Background: the lower end of a hollow motor shaft carries two thin sensor rotors, which must run true to it. This part joins them. Heights count from the shaft's end face, up being positive.

- Shaft: tube 98.98 outside, 85 inside; six M3 threads on a 93 circle, first at 30°; a 3 mm dowel at 180° stands out 4.
- The 85 bore must stay clear.
- Rotors: bore 105, 4 high, of eight 0.5 sheets each, at 6 to 10 and 15 to 19, with a 5 mm spacer under each. Each has an inward tab 3.98 wide, to radius 51.4, at 0°. Rotors and spacers are bonded to this part.
- A fixed shield lies at 22.5. A fixed cover with a bore of 103 surrounds everything below −0.5; nothing may pass −8.
- Hub and rotors are allowed 0.01 mm off centre each.
- It must not carry the motor's stray field to the rotors.
- 140 rpm, no load but its own. 1,500 a year.

The hub is a sleeve that goes up over the shaft's end, so one short piece both centres on the tube and carries the rotors. Stainless 303 is practically nonmagnetic. It is turned from tube, and the socket of 99 and the rotor seat of 104.98 are ground in one holding, which keeps them concentric.

That leaves a wall of 3. A keyway 4 wide takes both rotors' tabs and leaves 1.7 at its floor, enough for a part without load. A collar of 112 stops the upper rotor at 19, and ends 1 below the shield. In a plain corner a grinding wheel leaves a radius, and one of 0.2 would hold the rotor's square edge 0.14 off the collar. So the seat has a relief 1 wide and 0.2 deep against the collar, which leaves a wall of 2.8. The upper rotor's top two sheets lie over that relief, and put on singly they could sit 0.2 off centre. So that rotor is first bonded into one stack on an expanding arbor, whose keyway lines up the tabs; its other six sheets then centre it on the seat.

The floor under the shaft is 7.5 thick with the same 85 bore. Six M3 heads are sunk in it by 3.5, and a blind hole takes the dowel, which sets the angle. Its outside is 102, which runs 0.5 clear of the cover.

CAD program (FreeCAD, mm):

```python
"""Resolver hub. Z = 0 is its lower end, 7.5 below the shaft's end face."""

from math import cos, radians, sin, tan
import FreeCAD as App
import Part
from FreeCAD import Vector

BORE_D = 85
DIAL_Z = 132.5
FIT = 0.04  # added to the diameter of the dowel's hole
CLOSE = 0.02  # play of the pilots and keys that locate the resolvers
CLEARANCE = {2.5: 2.9, 3: 3.4, 4: 4.5, 5: 5.5, 8: 9}
COUNTERBORE = {3: 6, 4: 8, 5: 9.5, 8: 14}
HUB_SCREWS = (6, 93, 30, 3)
HUB_DOWEL = (1, 93, 180, 3)
PIN_DOWEL_ROOM = 5
POCKET_DEPTH = 7.5
WEB_T = 4
SHAFT_Z = DIAL_Z - POCKET_DEPTH - WEB_T
TUBE_D, SHAFT_L = 99, 113
SHEET_T = 0.5
RESOLVER_SHEETS = 8
TAB_W = 4
HUB_KEYWAY_TO = 51.2
FINE_Z = 14
SPACER_T = 5
RESOLVER_H = RESOLVER_SHEETS * SHEET_T
COARSE_Z = FINE_Z + RESOLVER_H + SPACER_T
SEAT_Z, SPACER_Z = COARSE_Z + RESOLVER_H, (FINE_Z - SPACER_T, COARSE_Z - SPACER_T)
COVER_Z = 0.5
HUB_D, HUB_END_D, HUB_COLLAR_D, HUB_COLLAR_T, HUB_SUNK = 105, 102, 112, 2.5, 3.5
HUB_RELIEF_W, HUB_RELIEF = 1, 0.2  # clears the grinding wheel's corner at the collar; the rotor over it is bonded into one stack first
HUB_FLOOR, HUB_STEP, HUB_STOP = SHAFT_Z - SHAFT_L - COVER_Z, SPACER_Z[0] - COVER_Z, SEAT_Z - COVER_Z
HUB_OUTSIDE = [
    (HUB_END_D / 2, 0, 0.5), (HUB_END_D / 2, HUB_STEP), ((HUB_D - CLOSE) / 2, HUB_STEP, 0.5), ((HUB_D - CLOSE) / 2, HUB_STOP - HUB_RELIEF_W),
    ((HUB_D - CLOSE) / 2 - HUB_RELIEF, HUB_STOP - HUB_RELIEF_W), ((HUB_D - CLOSE) / 2 - HUB_RELIEF, HUB_STOP),
    (HUB_COLLAR_D / 2, HUB_STOP, 0.3), (HUB_COLLAR_D / 2, HUB_STOP + HUB_COLLAR_T, 0.3),
]
HUB_INSIDE = [(TUBE_D / 2, HUB_STOP + HUB_COLLAR_T, 0.5), (TUBE_D / 2, HUB_FLOOR), (BORE_D / 2, HUB_FLOOR, 0.3), (BORE_D / 2, 0, 0.3)]


def half_section(corners):
    """A closed face in the XZ plane through the corners, each with its chamfer."""
    places = [Vector(corner[0], 0, corner[1]) for corner in corners]
    points = []
    for i, (x, z, *edge) in enumerate(corners):
        here = places[i]
        if edge:
            before = places[i - 1] - here
            after = places[(i + 1) % len(places)] - here
            points.append(here + before * (edge[0] / before.Length))
            points.append(here + after * (edge[0] / after.Length))
        else:
            points.append(here)
    return Part.Face(Part.makePolygon(points + points[:1]))


def turned(corners):
    return half_section(corners).revolve(Vector(0, 0, 0), Vector(0, 0, 1), 360)


def polar(radius, angle):
    return radius * cos(radians(angle)), radius * sin(radians(angle))


def on_circle(circle, z):
    """Places on a hole circle."""
    count, diameter, first, _ = circle
    return [Vector(*polar(diameter / 2, first + 360 * k / count), z) for k in range(count)]


def blind_hole(d, depth):
    """A countersunk blind hole below Z = 0 that ends in the drill's point."""
    mouth = 0.4 if d >= 8 else 0.15
    return turned([(0, 0), (d / 2 + mouth, 0), (d / 2, -mouth), (d / 2, -depth), (0, -depth - d / 2 * tan(radians(20)))])


dowel_hole = blind_hole(HUB_DOWEL[3] + FIT, PIN_DOWEL_ROOM)
hub = turned(HUB_OUTSIDE + HUB_INSIDE)
hub = hub.cut(Part.makeBox(HUB_D, TAB_W, HUB_STOP + HUB_COLLAR_T, Vector(HUB_KEYWAY_TO, -TAB_W / 2, 0)))
for place in on_circle(HUB_SCREWS, 0):
    hub = hub.cut(Part.makeCylinder(COUNTERBORE[3] / 2, HUB_SUNK, place))
    hub = hub.cut(Part.makeCylinder(CLEARANCE[3] / 2, HUB_FLOOR + 1, place))
for place in on_circle(HUB_DOWEL, HUB_FLOOR):
    hub = hub.cut(dowel_hole.translated(place))

result = hub.removeSplitter()
Part.show(result)
```
